Design the shaft of a drone's outer-rotor motor. Measure down from the top face of the rotor's cap. The cap is 9.5 mm thick with a 7.96 mm bore, chamfered 0.4 mm at the top, and must stay fixed on the shaft. Two bearings of 8 mm bore follow, at 9.5 to 15.5 mm and 25 to 31 mm, and must slide on by hand. An M4 screw and washer from below clamp cap, inner rings and the spacer between them with about 2.5 kN. Above the cap, the propeller hub is centred by a pocket 12.06 mm across and 2.3 mm deep; its screws go into the cap, which takes the motor's torque. Thrust is 52 N upward. The aircraft works outdoors, and 240 shafts are needed a year.

One ground diameter does both fits: 7.99 mm presses into the cap by 0.03 mm and slides into an 8 mm bearing with 0.01 mm to spare. A bearing's bore may be 0.008 mm under size, which leaves 0.002 mm, so the journal is ground to between 7.985 and 7.99 mm, never over.

A 12 mm head, 2 mm thick, lies on the cap. Thrust lifts the cap against it, so the press fit isn't the only hold, and its rim centres the propeller hub. The other end stops 0.3 mm short of the lower bearing's face, so the washer clamps the ring and not the shaft.

The section is smallest round the M4 thread, 37.6 mm², and 2.5 kN there gives 67 MPa. I use 420 stainless, turned with stock on the journal, then hardened and ground. Under the head a relief of 7.4 mm diameter gives the wheel its run-out, with a 0.5 mm radius into the head. That radius ends 8.4 mm across, inside the cap's chamfer of 8.76 mm, so the head lies flat on the cap. A 0.8 mm radius would end 9 mm across, catch the chamfer's edge and hold the head about 0.01 mm off. The relief carries 58 MPa at 2.5 kN, and even three times that at the radius is little for hardened 420.

CAD program (OpenSCAD, mm):

```openscad
// Rotor shaft, with z up its axis. The cap's top face is at z = 44.5, and BEARING_Z gives the bearings' lower faces.

$fn = 96;
eps = 0.01;

PITCH = [[1.6, 0.35], [2, 0.4], [2.5, 0.45], [3, 0.5], [4, 0.7]];  // ISO metric coarse
BEARING_BORE = 8;
BEARING_Z = [13.5, 29];
SHAFT_D = BEARING_BORE - 0.01;
LEAD_IN = 0.4;
CAP_TOP = 44.5;
SHAFT_HEAD = [12, 2];
SHAFT_END = BEARING_Z[0] + 0.3;
SHAFT_THREAD = [4, 8];
// run-out for the grinding wheel under the head; the radius ends inside the cap's chamfer
RELIEF_D = 7.4;
RELIEF_L = 3;
RELIEF_FLAT = 1.8;
RELIEF_R = 0.5;

// A flat-bottomed hole down from the origin.
module bore(d, depth) {
    translate([0, 0, -depth]) cylinder(d = d, h = depth + eps);
}

// A blind tapped hole, with its tapping drill three pitches deeper.
module tapped(d, depth) {
    pitch = lookup(d, PITCH);
    bore(d, depth);
    bore(d - pitch, depth + 3 * pitch);
}

r = SHAFT_D / 2;
neck = RELIEF_D / 2;
head = SHAFT_HEAD[0] / 2;
top = CAP_TOP + SHAFT_HEAD[1];

module section() {
    polygon(concat(
        [[0, SHAFT_END], [r - LEAD_IN, SHAFT_END], [r, SHAFT_END + LEAD_IN],
         [r, CAP_TOP - RELIEF_L], [neck, CAP_TOP - RELIEF_FLAT]],
        // the radius between the neck and the head
        [for (i = [0:24]) let (a = 180 - 90 * i / 24)
            [neck + RELIEF_R + RELIEF_R * cos(a), CAP_TOP - RELIEF_R + RELIEF_R * sin(a)]],
        [[head, CAP_TOP], [head, top - LEAD_IN], [head - LEAD_IN, top], [0, top]]
    ));
}

module shaft() {
    difference() {
        rotate_extrude() section();
        translate([0, 0, SHAFT_END]) rotate([180, 0, 0])
            tapped(SHAFT_THREAD[0], SHAFT_THREAD[1]);
    }
}

shaft();
```
